- Housing that connects a 96 V, 40 A battery module to a fixed socket as the module slides home.
- Datum: lid surface, plug's centreline, module's front; y rearward, z up.
- Lid: M3 studs at y = 7 and 20 mm, tips at z = 11; ridges at x = ±22.5. The bay's opening ends at z = 18.
- A separate floor closes the underside: plate 30.8 wide, z = 4.5 to 6, with a post round each stud.
- On it, at x = ±10.5, lie two contacts 5.8 wide, 7.8 high, y = 24.2 to 45.8. A neck, 1.9 long and 3.4 high, joins each to its crimp and 5.5 lead in front.
- Socket room: y = 28.2 to 50.2, centred on z = 10, 35.1 × 12.1 narrowing to 34.7 × 11.7. Blades 1.2 thick meet the contacts; guard ribs reach x = ±3.5.
- Module's pull: an estimated 90 N.
- A 12 mm finger must not reach live metal.
- 8,000 yearly.

Every room in the housing opens downward, onto the separate floor. It can so be moulded in flame-retardant polycarbonate without slides, and the crimped contacts are covered last. Both ends lean 3°, where the mould's halves shut on each other.

The nose is 34 × 11 mm and 22 mm long, with at least 0.35 mm of play all round in the socket. Flared slots in its end guide the blades in. A groove 8.4 mm wide clears the guard ribs, which span 7 mm.

A 1.5 mm wall straddles each contact's neck with 0.2 mm of play at either side. Plugging forces so go into the housing and not into the lead.

The nuts sit at z = 8.4, sunk below a trough in the top, and clamp housing and floor to the lid together. The lead ways are arched at 4 mm radius, which keeps about 1.4 mm of wall beside that trough. They are 9.6 mm wide, too narrow for the finger.

The part in FreeCAD (millimetres):

```python
"""Battery plug."""

import math
import FreeCAD as App
import Part
from FreeCAD import Vector

BOTH = (-1, 1)
CLEARANCE = {3: 3.4, 4: 4.5, 5: 5.5}
SHUT_OFF = 3  # degrees of lean where a mould's halves shut on each other
SEAM = 0.2
PLUG, PLUG_NOSE, PLUG_STUDS, PLUG_POLES = (36.5, 27, 16.5), (34, 22, 11), (7, 20), 21
PLUG_WALL, PLUG_FLOOR_Z, PLUG_SEAT, PLUG_TROUGH = 1.5, 4.5, 8.4, (9.5, 12)
PLUG_ARCH_R, PLUG_FLUTE, PLUG_FLUTE_Y, PLUG_EYE = 4, (0.8, 1.6), (3, 24), 2.4
PLUG_L = PLUG[1] + PLUG_NOSE[1]
POLE_X = [s * PLUG_POLES / 2 for s in BOTH]
PLUG_FLOOR = (PLUG_NOSE[0] - 2 * PLUG_WALL, PLUG_L - PLUG_WALL)
FORK = (4.2, 18.6, 7.8)
FORK_T = 0.8
FORK_Y = 24.2
FORK_NECK = (PLUG_WALL + 2 * SEAM, 3.4)
FENCE_WAYS = (2.2, 8.4)


def lean_in(height, taper):
    return height * math.tan(math.radians(taper))


def lengthwise(z, w, y, height, taper, x=0):
    """A block so wide that runs between two values of y, with sides that lean in by the taper."""
    d = lean_in(height, taper)
    # the wedge narrows along its own y, so it is drawn lying down and then stood up
    wedge = Part.makeWedge(x - w / 2, z, -y[1], -y[1] + d, x - w / 2 + d,
                           x + w / 2, z + height, -y[0], -y[0] - d, x + w / 2 - d)
    return wedge.rotated(Vector(0, 0, 0), Vector(1, 0, 0), 90)


def round_top(block, r):
    """Fillets the two top edges that run along y."""
    top = block.BoundBox.ZMax
    edges = [e for e in block.Edges if e.BoundBox.ZMin > top - 0.01 and e.BoundBox.XLength < 0.01]
    return block.makeFillet(r, edges)


def funnel(x, height, taper):
    """Widens toward the end of the nose."""
    start, end = PLUG_FLOOR[1] - 1, PLUG_L + 1
    slope = (2.2 - 1) / (end - start)
    wires = []
    for z, d in ((0, 0), (height, lean_in(height, taper))):
        y0, y1 = start + d, end - d
        a, b = [1 + slope * (y - start) - d * math.hypot(1, slope) for y in (y0, y1)]
        points = [Vector(x - a, y0, z), Vector(x + a, y0, z), Vector(x + b, y1, z), Vector(x - b, y1, z)]
        wires.append(Part.makePolygon(points + points[:1]))
    return Part.makeLoft(wires, True, True)


def flute_outline(x, y, z, grow):
    """Rectangle with rounded corners, grown on all sides."""
    r = 0.5
    a, b = PLUG_FLUTE[0] - r, PLUG_FLUTE[1] / 2 - r
    arcs = []
    for i, (sx, sy) in enumerate(((1, 1), (-1, 1), (-1, -1), (1, -1))):
        circle = Part.Circle(Vector(x + sx * a, y + sy * b, z), Vector(0, 0, 1), r + grow)
        arcs.append(Part.Arc(circle, i * math.pi / 2, (i + 1) * math.pi / 2))
    edges = []
    for i, arc in enumerate(arcs):
        edges.append(arc.toShape())
        edges.append(Part.makeLine(arc.EndPoint, arcs[(i + 1) % 4].StartPoint))
    return Part.Wire(edges)


def plug_rooms():
    """The plug is open underneath: a rebate for its floor, a chamber for each contact with a slot for the blade, and a groove for the socket's ribs."""
    (w, length), low, back = PLUG_FLOOR, PLUG_FLOOR_Z + PLUG_WALL, PLUG[1]
    height, chamber, stop = PLUG_NOSE[2] - 2 * PLUG_WALL, w - PLUG_POLES - 0.4, FORK_Y - SEAM
    rooms = []
    for x in POLE_X:
        rooms.append(round_top(lengthwise(low, chamber, (stop, length - SEAM), height, 1, x), 1))
    rooms.append(round_top(lengthwise(PLUG_FLOOR_Z, FENCE_WAYS[1], (back, PLUG_L + 1), PLUG_WALL + height, 1), 1))
    for x in POLE_X:  # an arched way for each lead
        rooms.append(round_top(lengthwise(low, chamber, (-3, stop - PLUG_WALL), height, 1, x), PLUG_ARCH_R))
    eye_h = 2.4 * PLUG_EYE
    eye = Part.makeBox(PLUG_EYE, 2 * PLUG_WALL, eye_h, Vector(-PLUG_EYE / 2, -PLUG_WALL, low - eye_h / 2))
    rooms.append(eye.makeFillet(1.1, [e for e in eye.Edges if e.BoundBox.YLength > 2 * PLUG_WALL - 0.01
                                      and e.BoundBox.XLength < 0.01 and e.BoundBox.ZLength < 0.01]))
    for x in POLE_X:  # the wall straddles the contact's neck, and holds it both ways
        rooms.append(lengthwise(low, FORK[0] + 2 * (FORK_T + SEAM), (stop - 3, stop + 1), FORK_NECK[1] + SEAM, 1, x))
    middle = sum(PLUG_STUDS) / 2
    rooms.append(lengthwise(low, 8.4, (middle - 0.9, middle + 0.9), PLUG_TROUGH[1] - PLUG_WALL - low, 1))
    rebate = lengthwise(0, w + SEAM, (-3, length + SEAM / 2), low, 1)
    for x in POLE_X:
        rooms.append(funnel(x, low + height - SEAM, 0.6))
    return rebate.multiFuse(rooms).removeSplitter()


def leaning_ends(y, z):
    """A side view between two values of y at the first height; toward the second, its ends lean in as a mould's shut-offs do."""
    lean = abs(z[1] - z[0]) * math.tan(math.radians(SHUT_OFF))
    points = [Vector(0, y[0], z[0]), Vector(0, y[1], z[0]), Vector(0, y[1] - lean, z[1]), Vector(0, y[0] + lean, z[1])]
    return Part.Face(Part.makePolygon(points + points[:1]))


def plug_side():
    """Both ends lean, as the rooms open through them."""
    return leaning_ends((0, PLUG_L + SEAM), (0, PLUG[2] + 1))


(w, length, h), (trough_w, trough_z), rooms = PLUG, PLUG_TROUGH, plug_rooms()
nose = round_top(lengthwise(PLUG_FLOOR_Z, PLUG_NOSE[0], (length - 1, PLUG_L), PLUG_NOSE[2], 1), 2)
body = round_top(lengthwise(0, w, (0, length), h, 1), 4)
plug = body.fuse(nose).removeSplitter()
plug = plug.common(plug_side().translated(Vector(-w, 0, 0)).extrude(Vector(2 * w, 0, 0))).removeSplitter()

# all round the end of the nose but for its lowest edge
end = max(plug.Faces, key=lambda f: f.CenterOfMass.y)
plug = plug.makeChamfer(1, sorted(end.Edges, key=lambda e: e.CenterOfMass.z)[1:])

plug = plug.cut(lengthwise(trough_z, trough_w, (-3, length - 2.6), h, -25))
flutes = [(s * w / 2, y) for s in BOTH for y in PLUG_FLUTE_Y]
for x, y in flutes:
    wires = [flute_outline(x, y, 0, 0), flute_outline(x, y, h, lean_in(h, 1))]
    plug = plug.cut(Part.makeLoft(wires, True, True))
plug = plug.cut(rooms)
for y in PLUG_STUDS:
    deep = trough_z - PLUG_SEAT
    plug = plug.cut(Part.makeCone(8.4 / 2, 8.4 / 2 + lean_in(deep, 1), deep, Vector(0, y, PLUG_SEAT)))
    plug = plug.cut(Part.makeCylinder(CLEARANCE[3] / 2, h, Vector(0, y, 0)))

result = plug.removeSplitter()
Part.show(result)
```
